- Stub axle for a tracked robot's front idler, held at one end only.
- Datum: the wheel's middle plane, z toward the carrier.
- Bearing 3203 (17 × 40 × 17.5) from z = -5 to 12.5. Its inner ring must be clamped.
- A washer, 23 × 3 with a 6.6 mm hole, closes the wheel's free side.
- Carrier: face at z = 17, bore 14.02 mm, 11 mm deep, with a hole for an M6 screw from behind.
- Load at z = 0: 780 N from the ground and 580 N from the belt, at right angles.
- Outdoors, in mud and water; 50 a year.

The two loads add up to √(780² + 580²) = 970 N. Their lever to the carrier's face is 17 mm, so the spigot's root bends with 16.5 N m. With an M6 thread inside 14 mm, that is 63 MPa. Stainless 420 takes it without hardening and rusts far less than plain steel.

The journal is 17.01 mm for a light press in the bearing. It ends at z = -4.8, 0.2 mm inside the ring, so the washer clamps the bearing and not the pin.

A 23 mm collar fills the space between bearing and carrier, from 12.5 to 17 mm, and gives both a square face.

The spigot is 10.5 mm long, 0.5 mm short of its bore, so the collar seats first. Both M6 threads are blind, and solid metal remains between them.

The model, in build123d:

```python
"""Idler pin."""

from build123d import *

TRACK_Y = 245
WHEEL_T = 10
WHEEL_BEARING, WHEEL_WASHER, IDLER_SPIGOT = (17, 40, 17.5), (23, 3), (14, 11)  # 3203
ROD_Y = 270
CARRIER = (20, 72, 16)
PITCH = {2: 0.4, 2.5: 0.45, 3: 0.5, 4: 0.7, 5: 0.8, 6: 1, 8: 1.25, 10: 1.5, 12: 1.75}
LEAD_IN = 0.5
PRESS = 0.01


def outline(*corners, plane=Plane.XY):
    """A sketch through corners (x, y), or (x, y, radius)."""
    with BuildSketch() as sketch:
        with BuildLine():
            Polyline(*[c[:2] for c in corners], close=True)
        make_face()
        for x, y, radius in (c for c in corners if len(c) > 2):
            fillet(sketch.vertices().sort_by_distance((x, y))[0], radius)
    face = sketch.face()
    return plane * Sketch([face if face.normal_at().Z > 0 else -face])


def turned(*corners, edge=LEAD_IN):
    """The half section through corners (diameter, z). Square outside corners get a lead-in chamfer; a third number gives a corner its own."""
    points = [Vector(c[0] / 2, c[1]) for c in corners]
    hand = sum(a.cross(b).Z for a, b in zip(points, points[1:] + points[:1]))
    section = []
    for k, (corner, here) in enumerate(zip(corners, points)):
        come, go = here - points[k - 1], points[(k + 1) % len(points)] - here
        size = corner[2] if len(corner) > 2 else edge if min(come.length, go.length) >= 3 * edge else 0
        if size and here.X > 0 and come.cross(go).Z * hand > 0 and abs(come.dot(go)) < 1e-6:
            section += [here - come.normalized() * size, here + go.normalized() * size]
        else:
            section.append(here)
    return outline(*[(p.X, p.Y) for p in section], plane=Plane.XZ)


def top(z):
    return Plane.XY.offset(z)


def bottom(z):
    """Looks down; a spot's y is reversed in it."""
    return Plane((0, 0, z), x_dir=(1, 0, 0), z_dir=(0, 0, -1))


def sink(plane, spots, *steps):
    """Cuts a hole of the section (diameter, depth), ... at each spot of the plane."""
    tool = Solid.revolve(outline((0, 0), *[(d / 2, -z) for d, z in steps], *([(0, -steps[-1][1])] if steps[-1][0] else []), plane=Plane.XZ).face(), 360, Axis.Z)
    add([tool.moved(plane.location * Pos(*spot)) for spot in spots], mode=Mode.SUBTRACT)


def tap(plane, spots, m, grip):
    """Blind threads for screws that go in by grip, with room for the tap and the drill's point."""
    thread, core = grip + 1.6 * PITCH[m], m - PITCH[m]
    sink(plane, spots, (m, 0), (m, thread), (core, thread), (core, thread + 1.6 * PITCH[m]), (0, thread + 1.6 * PITCH[m] + 0.3 * core))


WHEEL_JOURNAL, WHEEL_SEAT = (0.2 - WHEEL_T / 2, WHEEL_BEARING[2] - WHEEL_T / 2), ROD_Y - CARRIER[2] / 2 - TRACK_Y  # from the wheel's middle toward what carries it

(start, shoulder), d, (spigot, long) = WHEEL_JOURNAL, WHEEL_BEARING[0] + PRESS, IDLER_SPIGOT
end = WHEEL_SEAT + long - 0.5
with BuildPart() as pin:
    revolve(turned((0, start), (d, start), (d, shoulder), (WHEEL_WASHER[0], shoulder), (WHEEL_WASHER[0], WHEEL_SEAT), (spigot, WHEEL_SEAT), (spigot, end), (0, end)), Axis.Z)
    tap(top(end), [(0, 0)], 6, 10.5)
    tap(bottom(start), [(0, 0)], 6, 9)

result = pin.part
```
